A mower deck hangs on cranks cut from 6 mm steel plate, and this part gives a crank's joint enough length to resist tilting. It fits a 20.2 mm hole in the plate and carries two flanged bushes of sintered bronze, 12 mm inside and 16 mm outside, each pressed in 6 mm deep. A 12 mm pin runs through them. On a 40-degree bank the deck pushes sideways with up to 126 N at the end of a 200 mm arm. At the tie-rod joints the pull can reach 3 kN, 11.5 mm to the inner side of the plate, if one corner of the deck snags. From the plate's inner face there is 56 mm to the frame wall. The cranks turn slowly through 42 degrees, in dust and wet. The yearly need is 4,800.

The side push makes a moment of 126 N × 0.2 m = 25 N m. A bush in the 6 mm plate alone has almost no length to resist that. This hub is 22 mm long, which puts the middles of its two bushes 16 mm apart. Each then carries about 1.6 kN, or 22 MPa on its bore. A snagged deck loads the inner bush at a tie rod with 5.7 kN, about 80 MPa, but only briefly. Sintered bronze is commonly allowed about 20 MPa at rest, so the bank already passes that a little, and a snag, however brief, can crush the bush. Before any are pressed in, the bushes must be changed to greased ones of the same size, turned from solid bronze CuSn8, which bears over 100 MPa at rest. The hub stays as drawn.

A 20 mm spigot, 6 mm long, fills the plate's thickness. The 24 mm body behind it forms a shoulder that squares the hub to the plate for welding.

S355 matches common crank plate and welds well. The hub is turned from bar. Welding heat distorts a thin ring, so the 16 mm bore is reamed afterwards, in line for both bushes. Chamfers of 0.5 mm lead them in.

The model, in FreeCAD:

```python
"""Crank hub. Its spigot is welded into a crank; the bore is reamed afterwards."""

import FreeCAD as App
import Part
from FreeCAD import Vector

EDGE = 0.5  # lead-in on turned edges
CRANK_T = 6
BUSH_D = 16
HUB_BODY, HUB_SPIGOT, HUB_LENGTH = 24, 20, 22  # a crank's hub has a bush at each end, for the deck's side load on a bank


def crank_hub_profile(bore):
    return [(bore / 2 + EDGE, 0), (HUB_SPIGOT / 2 - EDGE, 0), (HUB_SPIGOT / 2, EDGE), (HUB_SPIGOT / 2, CRANK_T), (HUB_BODY / 2, CRANK_T), (HUB_BODY / 2, HUB_LENGTH - EDGE),
            (HUB_BODY / 2 - EDGE, HUB_LENGTH), (bore / 2 + EDGE, HUB_LENGTH), (bore / 2, HUB_LENGTH - EDGE), (bore / 2, EDGE)]


profile = crank_hub_profile(BUSH_D)

points = [Vector(x, 0, z) for x, z in profile]
face = Part.Face(Part.makePolygon(points + points[:1]))
result = face.revolve(Vector(0, 0, 0), Vector(0, 0, 1), 360)

Part.show(result)
```
